- One of eight springs that join a network plug's blades to a circuit board; 1.6 million a year.
- Measured from the front end of its solder pad, on the board's top face. "Ahead" is toward the plug's entry.
- Neighbours at 1.02 mm pitch on both sides.
- A plastic bar, 1.3 to 3.2 mm behind the datum and up to 1.5 mm high, is moulded over the root.
- The plug's floor is 1.45 mm below the board's top. The plug stops 3.5 mm ahead.
- Slits in that floor, 0.56 mm wide and 0.8 deep, guide the free end between 7 and 10.2 mm ahead.
- Each blade must feel at least 0.98 N, over the full range of crimp heights in IEC 60603-7, and be wiped as the plug enters.
- Soldered by reflow, on the top face only.

The blade's height varies from plug to plug, so the spring has to be long and soft for the force to stay within bounds. Phosphor bronze strip, stamped in a progressive die, gives spring and conductivity; gold goes on where the blade wipes and on the tail.

The contact is 0.46 mm wide and 0.3 thick, which leaves 0.56 mm of air to its neighbour and 0.05 a side in the slit. A 3.7 mm tail lies flat for soldering. The strip then turns up and back over itself, and a 13.8 mm beam slopes down at 17° into the slit. Doubling back lets the beam start 3.5 mm behind the datum, so it gains that length over the tail.

Both bends have an inside radius of 0.6 mm, two thicknesses. Without a plug the end hangs free, about 0.3 mm above the slit's floor. The blade force is estimated at 1.1 to 1.9 N and needs testing; a high-crimped plug forced down may leave a slight set.

The part in OpenSCAD (millimetres):

```openscad
// Jack contact. A solder tail, a loop, and a sloping beam whose end a plug lays on the floor of its slit; its origin is the tail's tip.

$fn = 96;

CONTACT_W = 0.46;
CONTACT_T = 0.3;
CONTACT_R = 0.6;
CONTACT_SLOPE = 17;
CONTACT = [3.7, [CONTACT_R, 90], 0.6, [CONTACT_R, 90 + CONTACT_SLOPE], 13.8];  // presses a plug's blade with 1.1 to 1.9 N

// Point on a circle, its angle in degrees.
function polar(centre, radius, angle) = centre + radius * [cos(angle), sin(angle)];

// Points along an arc, both ends included.
function arc(centre, radius, start, end) =
    let (n = ceil($fn * abs(end - start) / 360))
    [for (i = [0 : n]) polar(centre, radius, start + (end - start) * i / n)];

tail = CONTACT[0];
rise = CONTACT[2];
turn = CONTACT[3][1];
beam = CONTACT[4];
outer = CONTACT_R + CONTACT_T;
low = [-tail, outer];  // centres of the two bends
high = [-tail, outer + rise];

module profile() {
    beam_end = polar(polar(high, outer, 180 - turn), beam, -CONTACT_SLOPE);
    polygon(concat(
        // outer side, from the tail's tip to the beam's end
        [[0, 0]],
        arc(low, outer, 270, 180),
        arc(high, outer, 180, 180 - turn),
        [beam_end],
        // inner side, back to the tail
        [polar(beam_end, CONTACT_T, -90 - CONTACT_SLOPE)],
        arc(high, CONTACT_R, 180 - turn, 180),
        arc(low, CONTACT_R, 180, 270),
        [[0, CONTACT_T]]
    ));
}

rotate([90, 0, 90])
    linear_extrude(height = CONTACT_W, center = true)
        profile();
```
